Design the insert that mixes gas and air in the mouth of a grill burner. Measure from the burner's open end.

- Burner: stainless tube, 22 outside and 20.4 inside.
- Gas jet: on the axis, its tip 11.5 inside the mouth, with a 0.75 bore for 2.2 kW at 30 mbar.
- Air enters through side windows that end at 22. The insert must not cover them.
- The first flame ports begin at 72.
- An M3 × 5 screw passes through the tube wall at 31 and holds the insert. Its tip must not reach into the gas stream.
- The tube grows warm, but incoming air cools this end.
- 10,000 a year; it must slide in by hand.

The jet drags air along, and a narrow throat followed by a slow widening turns that speed into mixing and pressure. The insert starts at 23, just behind the air windows, and is 40 mm long, so it ends at 63, before the ports.

Its mouth is 17 mm across and narrows to an 11 mm throat within 8 mm. It then opens to 16 mm over 32 mm, under 5 degrees a side, so the flow can stay on the wall.

At 10,000 a year, die-cast aluminium gives this shape in one shot. Inside it is narrowest at the throat, and outside it is widest there, so the die parts at that plane and both halves draw freely.

The outside is 20.1 mm, 0.3 less than the tube. The wall is thickest at the throat, 4.5 mm, so the M3 thread goes there. The screw reaches 4.2 mm in and stays out of the stream.

The model, in OpenSCAD:

```openscad
// Venturi. Slips into the burner's mouth; a screw through the tube draws it to the wall.
// Drawn along z from its own mouth, which lies 23 inside the burner's open end.

$fn = 96;

THIN = 0.8;
BURNER_D = 22;
VENTURI_L = 40;
VENTURI_PLAY = 0.15;
THROAT_AT = 8;
THROAT_D = 11;
VENTURI_THREAD = [[0, THIN + VENTURI_PLAY - BURNER_D / 2, THROAT_AT], 3, 9];

VENTURI_R = BURNER_D / 2 - THIN - VENTURI_PLAY;
VENTURI_BELL = [[VENTURI_R - 1.5, 0], [THROAT_D / 2 + 1, THROAT_AT / 2], [THROAT_D / 2, THROAT_AT]];

eps = 0.01;

module venturi_casting() {
    r = VENTURI_R;
    points = concat(
        VENTURI_BELL,
        [[r - 2, VENTURI_L], [r - 0.5, VENTURI_L], [r, THROAT_AT], [r - 0.15, 0]]
    );
    rotate_extrude() polygon(points);
}

module thread() {
    at = VENTURI_THREAD[0];
    d = VENTURI_THREAD[1];
    depth = VENTURI_THREAD[2];
    translate(at)
        rotate([-90, 0, 0])
            translate([0, 0, -eps])
                cylinder(d = d, h = depth + eps);
}

module venturi() {
    difference() {
        venturi_casting();
        thread();
    }
}

venturi();
```
